Diluted disinfectant at up to 4.5 bar climbs inside a square tube post of 25 mm with a 2 mm wall, and must leave at its open top towards a spray hose that the operator pulls in all directions. Below, a straight fitting for the supply tube and, above, a swivelling elbow for the hose both have G1/4 male threads 7 mm long; the flow is 0.4 L/min. The post's top edge is the datum, there is free length below it, and 100 pieces are needed a year. A crossbar of the same tube is welded to one side of the post, flush with that edge.

The piece is a plug with a port at each end. It is turned from 316, since it is wetted by disinfectant all day and also stands in the rain.

The post is 21 mm wide inside, so the body is 20.6 mm in diameter. That leaves 0.2 mm a side, and the seam inside a welded tube can stand higher, so it must be filed flush over the top 35 mm before the post is painted. A 27 mm flange, 5 mm thick, rests on the tube's walls and takes the downward load. It overhangs them by 1 mm, so the crossbar's weld must be ground flush on top. Each G1/4 port is threaded 9 mm deep for the 7 mm threads. A 4.2 mm bore joins them; at 0.4 L/min the water moves at about 0.5 m/s, so it costs hardly any pressure.

The hose's pull must not lift or turn the plug. One M3 screw through the post's wall holds it, in a blind hole 14.5 mm below the flange. That is exactly midway between the two ends, where the ports' drill points leave solid metal, so the thread breaks into neither port nor bore. The body reaches 34 mm into the post to make room for this.

CAD program (OpenSCAD, mm):

```openscad
// Hose outlet. Screwed fast in the top of the right post; a G1/4 port at each end.

$fn = 96;
eps = 0.01;

G14 = 13.16;
POST = 25;
OUTLET_D = 20.6;
OUTLET_L = 34;
OUTLET_FLANGE = 5;
OUTLET_SCREW_DROP = (OUTLET_L - OUTLET_FLANGE) / 2;

OUTLET_BORE = 4.2;
PORT_CORE = 11.8;
PORT_DEEP = 9;
OUTLET_TAP = 4.6;

r = OUTLET_D / 2;

// A blind hole below z = 0, which ends in the point of a drill of the core's size.
module drilled(d, depth, core) {
    below = 3 * (d - core);
    rotate_extrude()
        polygon([
            [0, eps],
            [d / 2, eps],
            [d / 2, -depth],
            [core / 2, -depth],
            [core / 2, -depth - below],
            [0, -depth - below - core / 2 / tan(59)]
        ]);
}

module plug() {
    rotate_extrude()
        polygon([
            [OUTLET_BORE / 2, -OUTLET_L],
            [r - 1, -OUTLET_L],
            [r, 1 - OUTLET_L],
            [r, 0],
            [POST / 2 + 1, 0],
            [POST / 2 + 1, OUTLET_FLANGE - 1],
            [POST / 2, OUTLET_FLANGE],
            [OUTLET_BORE / 2, OUTLET_FLANGE]
        ]);
}

difference() {
    plug();

    // G1/4 ports
    translate([0, 0, OUTLET_FLANGE])
        drilled(G14, PORT_DEEP, PORT_CORE);
    translate([0, 0, -OUTLET_L])
        rotate([180, 0, 0])
            drilled(G14, PORT_DEEP, PORT_CORE);

    // Tapped hole for the screw in the post
    translate([-r, 0, -OUTLET_SCREW_DROP])
        rotate([0, -90, 0])
            drilled(3, OUTLET_TAP, 2.5);
}
```
